Task: the end fitting for the lifting chains of a 1,400 kg stacker. Every chain end has one, 1,200 a year in all. It carries 7.4 kN of straight pull and must never let go.

The chain is BL444 leaf chain and ends in an inner link: two packs of two 2.1 mm plates, centred 4.2 either side of the middle, 12 high, on a 5.08 mm pin. The next link's plates begin 6.9 beyond that pin. On the other side the fitting passes through a 17.5 mm hole in a 20 mm steel plate, square to the pull. Chains are 1,283 long and stretch with wear; each end must be able to take up at least 10 mm and stay locked. A steel wall runs parallel to the pull, 17 from its axis.

One end must hold a chain link and the other must adjust, so this is a clevis on a threaded stud, turned in one piece from 42CrMo4 with no weld in the load path.

The stud is M16, 68 long. With 20 mm of plate and a nut on each side it leaves about 11 mm of take-up on full thread. Its weakest section is the 13 mm relief under the head: 7.4 kN / 133 mm² = 56 MPa.

The head is 24 in diameter, well inside the wall at 17. Two slots, 4.5 wide and 14 deep, are milled 4.2 either side of the middle and take the plate packs with 0.15 mm of play a side. The middle tongue between them is 3.9 thick and carries half the pull; the pin presses on it with 187 MPa, which 42CrMo4 bears with ample margin.

The pin hole is reamed to 5.15. The head ends 6.5 beyond it, just short of the next link.

CAD program (CadQuery, mm):

```python
"""Chain anchor."""

import cadquery as cq

SIDES = (-1, 1)
LEAF_T = 2.1
ANCHOR_D, ANCHOR_STUD, ANCHOR_HEAD, ANCHOR_EYE, ANCHOR_SLOT, ANCHOR_SLOT_DEPTH = 24, 68, 30, 23.5, 4.5, 14
ANCHOR_BORE = 5.15

stud = (
    cq.Workplane("XY", origin=(0, 0, -ANCHOR_STUD))
    .circle(16 / 2)
    .extrude(ANCHOR_STUD - 4)
    .edges("<Z")
    .chamfer(1.5)
)
neck = cq.Workplane("XY", origin=(0, 0, -4)).circle(13 / 2).extrude(4)
head = (
    cq.Workplane("XY")
    .circle(ANCHOR_D / 2)
    .extrude(ANCHOR_HEAD)
    .edges("%CIRCLE")
    .chamfer(1)
)
anchor = head.union(neck).union(stud)

slots = [(0, side * 2 * LEAF_T) for side in SIDES]
slot_cutter = (
    cq.Workplane("XY", origin=(0, 0, ANCHOR_HEAD - ANCHOR_SLOT_DEPTH))
    .pushPoints(slots)
    .rect(ANCHOR_D + 2, ANCHOR_SLOT)
    .extrude(ANCHOR_SLOT_DEPTH)
)
anchor = anchor.cut(slot_cutter)  # ISO 4347 clevis for a BL444 inner link

eye = (
    cq.Workplane("XZ", origin=(0, 0, ANCHOR_EYE))
    .circle(ANCHOR_BORE / 2)
    .extrude(ANCHOR_D, both=True)
)
result = anchor.cut(eye)
```
